The cold space of a laboratory refrigerator, damp and at 2 to 10 °C, needs a ceiling with insulating foam above it. All positions are in millimetres from the centreline and the cabinet's front face: the liner's side walls have their outer faces at ±254.6 and its back wall at 481.6, all ending 0.6 below the ceiling's underside; at the front, a plastic trim offers a rebate 0.6 deep that starts at 20, on a tongue that ends at 28. A fan hood of about 1 kg hangs from 3.5 tapping screws at (0, 282) and (±228, 282), a lamp from two more at (-200, 62) and (150, 62), and 15.9 cable sleeves pass at (190, 455) and (195, 62); users wipe it with detergent or 70% ethanol, and yearly output is 1,000.

The ceiling fits over the liner like a shallow lid. Its 10 mm flanges turn down outside the side and back walls, so the welded laps face the foam and leave no ledge in the cold space.

The sheet is 0.6 mm, which fills the trim's rebate and lies flush with it. Its front edge starts at 20 mm, against the rebate's step. The side flanges begin only at 30 mm, 2 mm behind the trim's tongue, which they would otherwise hit.

Galvanised DX51D is chosen for the damp: if the powder coat is scratched, there is zinc under it. At 1,000 a year, laser cutting and folding need no special tool.

Five 2.8 mm pilot holes take the hood's and lamp's screws. Because 0.6 mm is less than one pitch of a 3.5 mm tapping screw, a small plate is welded behind each. The two sleeve holes are 16.1 mm, a slip fit.

The part in CadQuery (millimetres):

```python
"""Liner ceiling."""

from math import radians, tan
import cadquery as cq

THIN = 0.6
PANEL = 0.8
WIDTH = 600
DEPTH = 527
WALL = 46
LAP = 20
Z_TOP = 1789
X_OUT = WIDTH / 2
X_IN, Y_LINER, Z_CEILING = X_OUT - WALL, DEPTH - WALL, Z_TOP - WALL
Y_LINER_EDGE = 20
Y_BREAKER = 28
SLEEVE_D = 15.9
Y_DUCT = 432
Z_HOOD = 1618
HOOD_SLOPE = 42
Y_HOOD = Y_DUCT - PANEL - (Z_CEILING - PANEL - Z_HOOD) / tan(radians(HOOD_SLOPE))
LAMP_X, LAMP_Y = (-232, 195), 62
CONDUITS = [(190, 455), (LAMP_X[1], LAMP_Y)]
PILOT = 2.8
HOOD_SCREWS = [(x, Y_HOOD - 11) for x in (-228, 0, 228)]
LAMP_SCREWS = [(x, LAMP_Y) for x in (-200, 150)]

x, y, z = X_IN + 2 * THIN, Y_LINER + 2 * THIN, Z_CEILING + THIN
tip = z - LAP / 2
bend = z - 2 * THIN

# Ceiling sheet with its rear flange
rear = (
    cq.Workplane("YZ", origin=(-X_IN, 0, 0))
    .moveTo(y, tip)
    .lineTo(y, bend)
    .tangentArcPoint((Y_LINER, z), relative=False)
    .lineTo(Y_LINER_EDGE, z)
    .lineTo(Y_LINER_EDGE, Z_CEILING)
    .lineTo(Y_LINER, Z_CEILING)
    .tangentArcPoint((y - THIN, bend), relative=False)
    .lineTo(y - THIN, tip)
    .close()
    .extrude(2 * X_IN)
)

# Ceiling sheet with its side flanges
sides = (
    cq.Workplane("XZ", origin=(0, Y_LINER, 0))
    .moveTo(x, tip)
    .lineTo(x, bend)
    .tangentArcPoint((X_IN, z), relative=False)
    .lineTo(-X_IN, z)
    .tangentArcPoint((-x, bend), relative=False)
    .lineTo(-x, tip)
    .lineTo(-x + THIN, tip)
    .lineTo(-x + THIN, bend)
    .tangentArcPoint((-X_IN, Z_CEILING), relative=False)
    .lineTo(X_IN, Z_CEILING)
    .tangentArcPoint((x - THIN, bend), relative=False)
    .lineTo(x - THIN, tip)
    .close()
    .extrude(Y_LINER - (Y_BREAKER + 2))
)

result = (
    rear.union(sides)
    .faces(">Z")
    .workplane(origin=(0, 0, z))
    .pushPoints(HOOD_SCREWS + LAMP_SCREWS)
    .hole(PILOT)
    .pushPoints(CONDUITS)
    .hole(SLEEVE_D + 0.2)
)
```
